Design the lower nose cover of an indoor robot, 200 a year. Heights are from the floor, lengths forward from the axle.

It continues the hood's outline: half-width 271 mm at the bottom, corners of R80, a front bowed to R1800. The hood's edge is at 65 mm, upright, up to a height of 174. A scanner's beam at 155 must see out 100° to each side of dead ahead; its housing reaches down to 136, 326 mm forward.

Six rubber posts end at 116 high, 115 mm either side of centre: four at 160 and 235 mm, which take M4 screws, and two at 278 that only support. A steel bar at heights 56 to 62, its edge 375 mm forward and 266 mm out, should take trolley knocks. A camera looks out at 98 high, its front 336 mm forward, behind a window 84 × 22 × 2 mm with round ends.

It is a large shell of even wall at 200 a year, so ABS sheet is drawn into a hollow tool and trimmed. Every wall leans so that it releases.

From 40 mm above the floor an upright band rises to 68. Its 3 mm wall runs 1.5 mm outside the steel bar, so a knock bends the rubber posts and then goes into steel. Above it the wall slopes in by 47 mm to a flat top at 119, which lies on the posts and stays 36 mm under the beam. Four 5 mm holes take the M4 screws.

At the rear the sides rise in facets to 172.5 mm and close the slot's ends. They stop 3 mm short of the hood, twice the travel, so the two never hit.

A prow in the middle brings a nearly upright face in front of the camera. Its opening is routed square to that face, with a rebate 1.5 mm deep that holds the window on a 2.5 mm ledge.

The model, in CadQuery:

```python
"""Skirt."""

import math
import cadquery as cq

SIDES = (-1, 1)
FAR = 600  # beyond the robot
HALF_W, CORNER_R, BOW_R = 267, 80, 1800
SKIRT_FRONT_Y = -376
SKIRT_Z = 40
BUMPER_Z = 68
SLOT_LOW = 119
SLOT_HIGH = 174
SHOULDER_Z = 255
SHELL = 3
DRAFT = 1.1  # the walls lean so that they leave the forming tool
SLOT_END, SLOT_BACK = -65, -130
SEAM = 0.2
BODY_SEAM, TRIM_R = 3, 1.5  # hood and skirt part at the slot's rear crease, by twice the skirt's travel
SLOPE_IN = 47
RIDGE_LOW, VALLEY_LOW, RIDGE_HIGH = (181, -361), (148, -320), (165, -318)  # the scoops beside the camera
PROW_X, PROW_LOW_Y, PROW_HIGH_Y = 85, -351, -339
CREASE_Y, CREASE_Z, RISER_X = -107, 92, 195  # the facets at the slot's ends
EYE_W = 84
EYE_H = 22
EYE_Z = 98
EYE_SEAT, EYE_LEDGE = 1.5, 2.5  # the rebate in which the mask lies
SKIRT_POSTS = [(side * 115, y) for side in SIDES for y in (-235, -160)]
SKIRT_HOLE = 5


def slab(xs, ys, zs):
    """A box between two values on each axis."""
    return cq.Workplane("XY", origin=(xs[0], ys[0], zs[0])).box(
        xs[1] - xs[0], ys[1] - ys[0], zs[1] - zs[0], centered=False
    )


def span(size, middle=0):
    return middle - size / 2, middle + size / 2


def plan(inset, z):
    """The skirt seen from above: a bowed front, round corners and straight sides, which run on past the slot."""
    side, r, bow, x = HALF_W - inset, CORNER_R - inset, BOW_R - inset, HALF_W - CORNER_R
    angle = math.asin(x / (BOW_R - CORNER_R))
    y = SKIRT_FRONT_Y + BOW_R - (BOW_R - CORNER_R) * math.cos(angle)
    tx, ty = bow * math.sin(angle), SKIRT_FRONT_Y + BOW_R - bow * math.cos(angle)
    return (
        cq.Workplane("XY", origin=(0, 0, z))
        .moveTo(-side, 0)
        .lineTo(-side, y)
        .radiusArc((-tx, ty), -r)
        .threePointArc((0, SKIRT_FRONT_Y + inset), (tx, ty))
        .radiusArc((side, y), -r)
        .lineTo(side, 0)
        .close()
        .val()
    )


def lean(z):
    """How far the body's wall lies inside its plan at a height."""
    return (z - SHOULDER_Z) * math.tan(math.radians(DRAFT))


def shouldered(wall, low, knee, top, step):
    """A drafted wall that turns inward at the knee, by step at the top; with wall, the room inside it."""
    slope, draft = step / (top - knee), math.tan(math.radians(DRAFT))
    inset = wall * math.hypot(1, slope)
    turn = knee - (inset - wall) / (slope - draft)
    rows = [(lean(low) + wall, low), (lean(turn) + wall, turn), (lean(knee) + step - slope * wall + inset, top - wall)]
    return cq.Workplane(obj=cq.Solid.makeLoft([plan(*row) for row in rows], True))


def facet(a, b, c, outward):
    a, b, c = cq.Vector(a), cq.Vector(b), cq.Vector(c)
    normal = (b - a).cross(c - a).normalized()
    return a, normal if normal.dot(cq.Vector(outward)) > 0 else normal * -1


def faceted(facets, wall, xs, ys, zs):
    """A block cut back to the facets and to their mirror images, each moved in by wall."""
    block = slab(xs, ys, zs)
    for point, normal in facets:
        for side in SIDES if abs(normal.x) > 1e-6 else (1,):
            p, n = (cq.Vector(side * v.x, v.y, v.z) for v in (point, normal))
            outside = cq.Workplane(cq.Plane(origin=p - n * wall, normal=n)).rect(4 * FAR, 4 * FAR).extrude(4 * FAR)
            block = block.cut(outside)
    return block


PROW_PANEL = cq.Plane(
    origin=(0, PROW_LOW_Y + (PROW_HIGH_Y - PROW_LOW_Y) * (EYE_Z - BUMPER_Z) / (SLOT_LOW - BUMPER_Z), EYE_Z),
    xDir=(1, 0, 0),
    normal=(0, BUMPER_Z - SLOT_LOW, PROW_HIGH_Y - PROW_LOW_Y),
)


def skirt_body(wall=0, low=SKIRT_Z):
    """The bumper with its sloping top, the scoops and prow round the camera, and the riser that ends the slot."""
    rear, top = SLOT_END + 30, SLOT_HIGH + 8
    side_at = lambda z: HALF_W - lean(z)
    slope_at = lambda z: side_at(BUMPER_Z) - SLOPE_IN * (z - BUMPER_Z) / (SLOT_LOW - BUMPER_Z)
    apex, heel = (side_at(SLOT_HIGH), SLOT_END, SLOT_HIGH), (side_at(BUMPER_Z), SLOT_END - 3, BUMPER_Z)
    crease = (slope_at(CREASE_Z), CREASE_Y, CREASE_Z)
    corner = (slope_at(SLOT_LOW), SLOT_BACK, SLOT_LOW)
    back = (RISER_X, SLOT_BACK + 2, SLOT_HIGH)
    riser = [
        facet(apex, heel, (side_at(BUMPER_Z), 0, BUMPER_Z), (1, 0, 0)),
        facet(apex, heel, crease, (1, 0, 0)),
        facet(apex, crease, corner, (1, 0, 0)),
        facet(apex, corner, back, (1, 0, 0)),
        facet(corner, back, (0, SLOT_BACK, SLOT_LOW), (0, -1, 0)),
    ]
    valley = (*VALLEY_LOW, BUMPER_Z)
    prow_low, prow_high = (PROW_X, PROW_LOW_Y, BUMPER_Z), (PROW_X, PROW_HIGH_Y, SLOT_LOW)
    scoop = [facet((*RIDGE_LOW, BUMPER_Z), valley, (*RIDGE_HIGH, SLOT_LOW), (1, 0, 0))]
    prow = [
        facet(prow_low, prow_high, (0, PROW_LOW_Y, BUMPER_Z), (0, -1, 0)),
        facet(prow_low, prow_high, valley, (0, -1, 0)),
    ]
    return (
        shouldered(wall, low, BUMPER_Z, SLOT_LOW, SLOPE_IN)
        .cut(faceted(scoop, -wall, span(FAR), (-FAR, -295), (BUMPER_Z - wall, top)))
        .union(faceted(prow, wall, span(2 * RIDGE_LOW[0]), (-FAR, -280), (BUMPER_Z - 2 * SHELL, SLOT_LOW - wall)))
        .union(faceted(riser, wall, span(FAR), (2 * SLOT_BACK, rear), (BUMPER_Z - 2 * SHELL, top)))
    )


def skirt_room():
    """The room inside the skirt, rounded where the hot sheet is drawn over a crease."""
    room = skirt_body(SHELL, SKIRT_Z - 1)
    low, high = span(1, BUMPER_Z - SHELL)
    ledge = (
        room.edges("%LINE")
        .edges(cq.selectors.BoxSelector((-RIDGE_LOW[0], -FAR, low), (RIDGE_LOW[0], FAR, high)))
        .vals()
    )
    valleys = [
        room.edges(cq.selectors.NearestToPointSelector((side * VALLEY_LOW[0], VALLEY_LOW[1], CREASE_Z))).val()
        for side in SIDES
    ]
    room = room.newObject(ledge + valleys).fillet(SHELL - 1)
    return room.edges(cq.selectors.NearestToPointSelector((0, SLOT_BACK, SLOT_LOW))).fillet(SHELL - 0.5)


skirt = (
    skirt_body()
    .cut(skirt_room())
    .intersect(slab(span(FAR), (-FAR, SLOT_END - BODY_SEAM), (0, SLOT_HIGH - TRIM_R)))
    .cut(cq.Workplane(PROW_PANEL).slot2D(EYE_W + 2 * SEAM, EYE_H + 2 * SEAM).extrude(-EYE_SEAT))
    .cut(cq.Workplane(PROW_PANEL).slot2D(EYE_W - 2 * EYE_LEDGE, EYE_H - 2 * EYE_LEDGE).extrude(-2 * SHELL))
    .cut(
        cq.Workplane("XY", origin=(0, 0, SLOT_LOW - SHELL))
        .pushPoints(SKIRT_POSTS)
        .circle(SKIRT_HOLE / 2)
        .extrude(SHELL)
    )
)

result = skirt
```
